- Hinders drilling through a gun cabinet's door at the lock, its tongue and the tongue's screws.
- Datum: key axis; x is negative toward the bolts, z up, y back from the face of the lock's mount.
- Lock: 85 × 60 mm, centred on x = 2.5. M6 screws on 66.7 × 41.3 mm centres pass through into the mount.
- The lock's base must stand at y = 3, so that its tongue meets the bolt bar.
- Tongue: 25 mm high, out to x = −71. Its two screws, at z = ±7.5, move between x = −64 and −49; their nuts come as near as y = 5.
- Key: 6 mm stem, 2.5 × 18 mm bit offset 1.5 mm upward.
- Attack: hand-held drill with ordinary steel bits.
- Quantity: 1,200 a year, in a dry closed door.

The lock's height fixes the thickness at 3 mm, so resistance has to come from hardness. I take C45, oil hardened to 50 HRC. That slows an ordinary drill but will not stop a carbide one; the delay has to be tested.

The plate is 130 × 60 mm: the lock's footprint, drawn out 45 mm toward the bolts. It ends at x = −85, 14 mm past the tongue and well past its screws in both positions. The nuts pass 2 mm behind it.

All openings are laser cut before hardening: four 6.6 mm holes, so the lock's own screws clamp the plate, and a keyhole 1 mm wider than the key's stem and bit. The keyhole's corners have 1 mm radii, because sharp ones invite cracks in the quench. Blackening is enough inside a closed door.

The model, in OpenSCAD:

```openscad
// Drill plate.

$fn = 96;

WALL = 1.5;
BOX_L = 49;
STILE_L = BOX_L + WALL;
STILE_W = 44;
STILE_R = STILE_L + STILE_W;
STROKE = 15;
CARRIER_X = STILE_R + 1;
CARRIER_W = 42;
LOCK_X = CARRIER_X + CARRIER_W + STROKE + 1;
LOCK_L = 85;
LOCK_W = 60;
KEY_X = LOCK_X + 40;
PLATE_T = 3;
PLATE_REACH = 45;
LOCK_MID = LOCK_X + LOCK_L / 2 - KEY_X;
LOCK_HOLES = [for (x = [-1, 1], z = [-1, 1]) [LOCK_MID + x * 66.7 / 2, z * 41.3 / 2]]; // standard safe lock footprint
STEM_D = 6;
BIT_W = 18;
BIT_T = 2.5;
BIT_SHIFT = 1.5; // one bit is longer, so the key is trapped while the bolts are drawn, and pulls the door open
eps = 0.01;

// Stands a profile drawn in x and z up as a plate from y = 0 to y = t.
module extrude_y(t) {
    translate([0, t, 0])
        rotate([90, 0, 0])
            linear_extrude(t)
                children();
}

module keyhole(t, play = 1) {
    r = (STEM_D + play) / 2;
    x = (BIT_T + play) / 2;
    top = BIT_SHIFT + (BIT_W + 2) / 2;
    bottom = BIT_SHIFT - (BIT_W + 2) / 2;
    fillet = 1;
    translate([0, -eps, 0])
        extrude_y(t + 2 * eps)
            offset(r = -fillet) offset(delta = fillet)
                offset(r = fillet) offset(delta = -fillet)
                    union() {
                        circle(r);
                        translate([-x, bottom])
                            square([2 * x, top - bottom]);
                    }
}

// The lock's footprint round the key's axis, drawn out by reach toward the bolts.
module lock_plate(t, hole, reach = 0) {
    extrude_y(t)
        difference() {
            translate([LOCK_MID - reach / 2, 0])
                offset(r = 5) offset(delta = -5)
                    square([LOCK_L + reach, LOCK_W], center = true);
            for (p = LOCK_HOLES)
                translate(p)
                    circle(d = hole);
        }
}

difference() {
    lock_plate(PLATE_T, 6.6, PLATE_REACH);
    keyhole(PLATE_T);
}
```
